- Seals the rear door of a small air box that holds a saxophone mouthpiece.
- Seat: a rebate round the box's opening, 1.6 mm deep. Its outer edge measures 74 × 94 mm, with corner radii of 26 mm at the bottom and 20 mm at the top.
- Opening inside the seat: 66 × 86 mm, with corner radii of 22 and 16 mm. A mechanism passes through it with 1.5 mm to spare at the sides; at the bottom a part fixed to the door has 0.5 mm.
- The door is flat and must bear on the box's metal rim when its four M5 screws are tight.
- Pressure up to 15 kPa, warm indoor air.
- The door is opened for every change of reed, and the seal must work again each time without glue.
- Six a year, and spares.

Low pressure, a flat door and frequent opening suit a soft flat ring. Silicone recovers well after being squeezed. It is cut from 2 mm sheet with a simple knife die, since a rubber mould would not pay for a few rings.

The thickness follows from the seat: 2 mm in 1.6 mm is squeezed by a fifth when the door meets metal, so the screws cannot crush it.

Outside, the ring is 73.6 × 93.6 mm, 0.2 mm smaller all round than the rebate, and drops in without wrinkles. Inside it follows the opening. Rubber keeps its volume, so a strip of 3.8 × 2 mm must grow to about 4.75 mm wide. The rebate is open toward the inside, and the ring bulges there by some 0.75 mm, half the room beside the mechanism. At the bottom it may touch the part fixed to the door, which does not move against it once the door is shut.

The model, in FreeCAD:

```python
"""Door gasket."""

from math import sqrt

import FreeCAD as App
import Part
from FreeCAD import Vector

CHAMBER_X = (40, 132)
CHAMBER_Y = 41
CHAMBER_Z = (-24, 78)
CHAMBER_WALL = 8
CHAMBER_ROUNDS = (22, 16)
GASKET_T = 2
GASKET_W = 4


def chamber_bore(start, end, more=0):
    """The rounded bore section, grown by more, from x = start to x = end."""
    t = CHAMBER_WALL - more
    y = CHAMBER_Y - t
    low, top = CHAMBER_Z[0] + t, CHAMBER_Z[1] - t
    r1, r2 = (r + more for r in CHAMBER_ROUNDS)
    k = 1 - sqrt(0.5)  # inset of an arc's midpoint from its corner, per radius

    def line(a, b):
        return Part.LineSegment(Vector(start, *a), Vector(start, *b)).toShape()

    def arc(a, b, c):
        return Part.Arc(Vector(start, *a), Vector(start, *b), Vector(start, *c)).toShape()

    wire = Part.Wire([
        line((-y + r1, low), (y - r1, low)),
        arc((y - r1, low), (y - k * r1, low + k * r1), (y, low + r1)),
        line((y, low + r1), (y, top - r2)),
        arc((y, top - r2), (y - k * r2, top - k * r2), (y - r2, top)),
        line((y - r2, top), (-y + r2, top)),
        arc((-y + r2, top), (-y + k * r2, top - k * r2), (-y, top - r2)),
        line((-y, top - r2), (-y, low + r1)),
        arc((-y, low + r1), (-y + k * r1, low + k * r1), (-y + r1, low)),
    ])
    return Part.Face(wire).extrude(Vector(end - start, 0, 0))


gasket = chamber_bore(CHAMBER_X[1] - GASKET_T, CHAMBER_X[1], GASKET_W - 0.2)
result = gasket.cut(chamber_bore(*CHAMBER_X))
Part.show(result)
```
